Each driven wheel of a small toy robot needs an axle that joins it to its gear. Distances are from the robot's mid-plane, in mm.

- Inner bearing: 2.15 bore, from 12.6 to 15.6.
- Gear: 1.97 bore, 7.3 long, outer face at 26.7; pressed on from the inner end.
- Outer bearing: 3.15 bore, from 26.85 to 30.5; the axle passes through it after the gear is on.
- Wheel: 1.97 blind bore, 4.8 deep, hub face at 30.9; pressed on last, with the axle backed from its inner end.
- Torque: 0.041 N m at peak, both ways, with no slip in either press fit.
- Load: up to 55 N upward at 33, when a child leans on the toy.
- Quantity: 400,000 a year, at very low cost.

Both press fits need a grip that plastic cannot slip on, so the 2 mm ends are knurled where gear and wheel sit (the knurls are drawn plain). Knurl crests of about 2.25 mm must still pass the outer bearing, which is why the journal there is 3 mm.

The journal runs from 26.7 to 30.9 mm. Its two shoulders stop gear and wheel at the right places, so assembly needs no gauge. The total length is 23.3 mm, and the inner end stands 0.4 mm out of its bearing, where a tool can back it while the wheel goes on.

At the wheel's shoulder, 55 N × 2.1 mm over 0.785 mm³ is about 147 MPa. At the gear's shoulder it may reach about 260 MPa, if the outer bearing carries at its middle. Cold-worked low-carbon steel takes both. At this quantity the axle is cold-formed from 3 mm wire, reduced at each end, which wastes no metal as turning would. It is nickel-plated, and 0.25 mm chamfers start the presses.

CAD program (build123d, mm):

```python
"""Axle. Knurled under the output gear and under the wheel; drawn plain"""

from build123d import *

WHEEL_W = 7
TRACK = 66
HUB_FROM = 1.4
AXLE_D = 2
AXLE_FROM = 12.2
AXLE_L = 23.3
AXLE_CHAMFER = 0.25
JOURNAL_D = 3  # the outer journal: the knurls (2.25 over their crests) pass its bearing, and gear and wheel stop on its shoulders
MIDDLE_GEAR_L = 6.2
GEAR_STEP = 2.5
FIRST_GEAR_AT = 15.5
GEAR_ATS = [FIRST_GEAR_AT + k * GEAR_STEP for k in (2, 1, 0)]
OUTPUT_END, HUB_AT = GEAR_ATS[0] + MIDDLE_GEAR_L, (TRACK - WHEEL_W) / 2 + HUB_FROM


def axle_profile():
    """(radius, length) from the inner end to the outer."""
    r, start, end = AXLE_D / 2, OUTPUT_END - AXLE_FROM, HUB_AT - AXLE_FROM
    journal = [(r, start), (JOURNAL_D / 2 - 0.1, start), (JOURNAL_D / 2, start + 0.1), (JOURNAL_D / 2, end - 0.1), (JOURNAL_D / 2 - 0.1, end), (r, end)]
    return [(0, 0), (r - AXLE_CHAMFER, 0), (r, AXLE_CHAMFER), *journal, (r, AXLE_L - AXLE_CHAMFER), (r - AXLE_CHAMFER, AXLE_L), (0, AXLE_L)]


with BuildPart() as axle:
    with BuildSketch(Plane.XZ):
        Polygon(*axle_profile(), align=None)
    revolve(axis=Axis.Z)

result = axle.part
```
